This part joins tyre to hub on the mower's driven wheels. Measure from the hub flange's outer face, outward positive.

The flange is 56 mm across, with four M5 threads on a 42 mm circle and a 24 mm boss standing out through the middle. The rubber tyre has a free bore of about 231 mm and needs some 2% of stretch to grip. Its seat runs from −27 to +7 mm, and its inner lip lies against the rim's outer face at +7, from 104 mm radius outward. A cover disc is held by eight 3.5 mm tapping screws on a 192 mm circle, on posts ending at +9. From the inside, a bearing housing 39 mm across reaches to −7.

The drive gives 10 N m at its peak, and the whole mower, 150 N, may land on one wheel. It runs in wet grass. Make 6,000 a year.

Two per cent on a 231 mm bore asks for a seat of 236 mm. The tyre's pull and wet grass suit glass-filled polypropylene, which is stiff and takes up hardly any water, and 6,000 a year pay for a mould.

The barrel is 3 mm thick and open toward the mower, which leaves room for the bearing housing. A 3.5 mm web starts on the hub flange and dishes outward until it is flush with the outer edge at 84 mm radius. From there it forms the flat face for the tyre's lip.

Eight ribs, 2.2 mm thick, brace web and barrel from behind. The posts for the disc's screws stand on the same eight lines, so the ribs support them. They are 7.6 mm across with 2.85 mm pilots.

At 10 N m, each of the four hub screws carries 10 / 0.021 / 4 = 119 N.

The model, in CadQuery:

```python
"""Rim. z runs outward from the barrel's inner edge; the hub flange's outer face, the brief's datum, lies at z = 27."""

import math
import cadquery as cq

WALL = 3
DRAFT = 1
COVE = 1.5
RIM_R, RIM_W, RIM_WEB_Z, RIM_WEB_T = 118, 34, 27, 3.5
DISC_SCREWS = 8
DISC_SCREW_R = 96
DISC_POST_Z = 36
HUB_D = 24
HUB_SCREW_R = 21


def tan(degrees):
    return math.tan(math.radians(degrees))


def turned(profile):
    """A half section of (radius, z) points, revolved about z."""
    return cq.Workplane("XZ").polyline(profile).close().revolve(360, (0, 0, 0), (0, 1, 0))


def cone(d, z0, z1, draft=0):
    """A round pin or boss, d across at z0, that narrows toward z1."""
    height = abs(z1 - z0)
    return cq.Solid.makeCone(d / 2, d / 2 - height * tan(draft), height, cq.Vector(0, 0, z0), cq.Vector(0, 0, 1 if z1 > z0 else -1))


def rib(a, b, thick, z0, z1, draft=0.6):
    """A wall along x from a to b, of that thickness at its root z0, that narrows down to z1."""
    root = cq.Plane(origin=((a + b) / 2, 0, z0), xDir=(1, 0, 0), normal=(0, 0, -1))
    return cq.Workplane(root).rect(b - a, thick).extrude(z0 - z1, taper=draft)


def rim_section():
    web_top = RIM_WEB_Z + RIM_WEB_T
    return [(RIM_R + 0.3, 0), (RIM_R, RIM_W), (84, RIM_W), (36, web_top), (HUB_D / 2 + 0.1, web_top), (HUB_D / 2 + 0.1, RIM_WEB_Z), (36, RIM_WEB_Z), (84, RIM_W - WALL),
            (RIM_R - WALL, RIM_W - WALL), (RIM_R - WALL + 0.4, 0)]


spoke = rib(33, RIM_R - 1.5, 2.2, RIM_W, 8).intersect(
    turned([(33, 20), (RIM_R, 8), (RIM_R, RIM_W - 1), (84, RIM_W - 1), (33, RIM_WEB_Z + 1)])
)
disc_posts = cq.Workplane("XY").polarArray(DISC_SCREW_R, 0, 360, DISC_SCREWS)
hub_screws = cq.Workplane("XY").polarArray(HUB_SCREW_R, 45, 360, 4)

rim = (
    turned(rim_section())
    .edges("%CIRCLE")
    .filter(lambda e: abs(e.radius() - (RIM_R - WALL)) < 0.01)
    .fillet(COVE)
)
for k in range(DISC_SCREWS):
    rim = rim.union(spoke.rotate((0, 0, 0), (0, 0, 1), k * 360 / DISC_SCREWS))
for z in (DISC_POST_Z, 22):
    rim = rim.union(disc_posts.eachpoint(cone(7.6, RIM_W - 1, z, DRAFT)))
rim = rim.cut(disc_posts.eachpoint(cone(2.85, DISC_POST_Z, 24.5, 0.5)))
rim = rim.cut(hub_screws.circle(5.5 / 2).extrude(DISC_POST_Z))

result = rim
```
